- One of two upright members that join a press's bed to its head, round an open throat.
- Datum: y from the stand's front, z from the floor, mm.
- Load: 4.9 kN, parting bed and head along the ram's axis at y 200.
- Base plate: top z 643.4.
- Bed: y 60 to 350, finished top z 750. Head plate: y 120.5 to 350, finished underside z 1250. Both are machined after assembly.
- Throat: open ahead of y 350.
- Covers, 1.9 thick. Front: outside y 60, outer radii 18 above, 60 below; M5 at y 85, z 1286, 1492, 1698, 1904. Lid: outside z 1950; M5 at y 160, 420, 680. Rear: outside y 715; M5 at z 735, 870, 930, 1168, 1406, 1644, 1882.
- Guard brackets: M6 at y 402.5, z 758 and 1193.
- Lifting-eye bosses, 24.8 spigot: y 135 and 385, z 1456.
- 150 a year, indoors.

The plate is a C cut in one piece, so the bent column has no joint in it. Laser-cut S235 welds well to bed, head and base.

The column is 363 mm deep. At 12.7 mm thick, 4.9 kN acting 331.6 mm ahead of its middle gives 1,625,000 / 279,000 + 4,900 / 4,610 = about 7 MPa. The thickness also leaves 3.8 mm on each side of the M5 threads in the top and rear edges, so lid and rear covers need no brackets.

The throat's edges stop 2 mm below the bed's finished top and 1.9 mm above the head's underside. A cutter can then face both without touching this plate, as far back as y 344. There the 6 mm radii of the throat's inner corners begin, and they reach past both finished faces. Nothing is seated on bed or head behind y 340.

The front edge lies one sheet thickness behind the cover's outside and follows its two curves. The bosses drop into 25 mm holes, which locate them for welding. Small holes and threads are drilled in a jig.

The model, in build123d:

```python
"""Left side plate."""

import math
from build123d import *

SIDES = (-1, 1)
UP = Rot(0, 0, 0)
BACK = Rot(90, 180, 0)
LEFT, RIGHT = Rot(90, -90, 0), Rot(90, 90, 0)
OUTWARD = {-1: LEFT, 1: RIGHT}
PITCH = {3: 0.5, 4: 0.7, 5: 0.8, 6: 1, 8: 1.25, 10: 1.5, 12: 1.75, 16: 2}
CLEAR = {3: 3.4, 4: 4.5, 5: 5.5, 6: 6.6, 8: 9, 10: 11, 12: 13.5, 16: 18}
sheet = 1.9  # covers and console
stand_top = 618
frame_w, frame_front, frame_rear, height = 390, 60, 715, 1950
side_t = 12.7
inner_w = frame_w - 2 * side_t
side_rear = frame_rear - sheet
base_t = 25.4
base_top = stand_top + base_t
throat, axis_y = 150, 200
throat_y = axis_y + throat
bed_top = 750
bed_proud = 2
head_bottom, chin_r, brow_r = 1250, 60, 18
switch_cover_zs = (735, 870)
cover_screw_y, cover_screw_zs = 85, [1286 + 206 * i for i in range(4)]
edge_x = (frame_w - side_t) / 2
lid_screw_ys, edge_thread = (160, 420, 680), 12
rear_screw_zs = [930 + 238 * i for i in range(5)]
eye_z = 1456
left_eyes = (135, 385)
boss_spigot = 25
right_eyes = (405, 485)  # the centre of gravity lies between the four eyes
frame_earth, site_earth = (650, 780), (680, 705)  # in the right side plate
stroke = 200
overtravel = 15
nose_flange = 16
nose_bottom = head_bottom - nose_flange
bush_l = 100
bush_seat = 14
nose_top = nose_bottom + bush_seat + bush_l
lower_buffer_h = 20
ram_head_h = 60
ram_head = nose_top + lower_buffer_h + overtravel + stroke
ram_top = ram_head + ram_head_h
nut_flange = 14
nipple_z, grease_hole = ram_top + nut_flange / 2, 20  # grease hole, in the right side plate only
tower_y = 130
tower_z = 1473
tower_circle = 44
tower_way = 14  # cable hole for the tower light, in the right side plate only
profile, guard_h, rear_guard_h = 35, 675, 635
guard_top = stand_top + guard_h
rear_guard_bottom, rear_guard_y = guard_top - rear_guard_h, throat_y + profile / 2
guard_tie_zs = (100, 535)
resistor_y, resistor_z = 581, 890
resistor_place = Pos(inner_w / 2, resistor_y, resistor_z) * LEFT  # braking resistor, on the right side plate only
resistor_holes, resistor_thread = [(0, s * 88) for s in SIDES], 7


def outline(points, plane=Plane.XY):
    """A sketch through corners (u, v) or (u, v, radius)."""
    with BuildSketch(plane) as shape:
        with BuildLine():
            Polyline(*[p[:2] for p in points], close=True)
        make_face()
        for u, v, radius in (p for p in points if len(p) == 3):
            fillet(shape.vertices().sort_by_distance((u, v, 0))[0], radius)
    return shape.sketch


def across(points, width):
    """Adds a (y, z) outline, centred on x = 0."""
    extrude(outline(points, Plane.YZ.offset(-width / 2)), width, dir=(1, 0, 0))


def disc(d, z0, z1, places=(UP,), mode=Mode.ADD):
    with Locations(*[p * Pos(0, 0, (z0 + z1) / 2) for p in places]):
        Cylinder(d / 2, z1 - z0, mode=mode)


def drill(places, d, depth):
    """Holes from each place, against its z."""
    disc(d, -depth, 0, places, Mode.SUBTRACT)


def core(d, pitch=None):
    """The tap drill of a thread."""
    return round(d - (pitch or PITCH[d]) + 0.01, 1)


def tap(places, d, depth):
    """Blind threads, with the core hole three pitches deeper."""
    drill(places, d, depth)
    drill(places, core(d), depth + 3 * PITCH[d])


def spots(place, points):
    return [place * Pos(*p) for p in points]


def circle(d, angles):
    return [(d / 2 * math.cos(math.radians(a)), d / 2 * math.sin(math.radians(a))) for a in angles]


tower_holes = circle(tower_circle, (0, 180))
edge_threads = [*(Pos(0, y, height - sheet) for y in lid_screw_ys), *(Pos(0, side_rear, z) * BACK for z in (*switch_cover_zs, *rear_screw_zs))]
resistor_threads = spots(Pos(-edge_x, 0) * resistor_place, resistor_holes)
side = -1

front, top, jaw, sill = frame_front + sheet, height - sheet, head_bottom + sheet, bed_top - bed_proud

def outside(y, z):
    return Pos(side * side_t / 2, y, z) * OUTWARD[side]

with BuildPart() as part:
    across([(frame_front, base_top), (side_rear, base_top), (side_rear, top, 3), (front, top, brow_r - sheet), (front, jaw, chin_r - sheet),
            (throat_y, jaw, 6), (throat_y, sill, 6), (frame_front, sill)], side_t)
    drill([outside(cover_screw_y, z) for z in cover_screw_zs], CLEAR[5], side_t)
    tap(edge_threads, 5, edge_thread)
    drill([outside(rear_guard_y + profile, rear_guard_bottom + z) for z in guard_tie_zs], 6, side_t)
    drill([outside(y, eye_z) for y in (left_eyes if side < 0 else right_eyes)], boss_spigot, side_t)
    if side > 0:
        drill([outside(tower_y, tower_z)], tower_way, side_t)
        drill(spots(outside(tower_y, tower_z), tower_holes), 4, side_t)
        drill([outside(*frame_earth), outside(*site_earth)], 6, side_t)
        drill([outside(axis_y, nipple_z)], grease_hole, side_t)
        tap(resistor_threads, 4, resistor_thread)

result = part.part
```
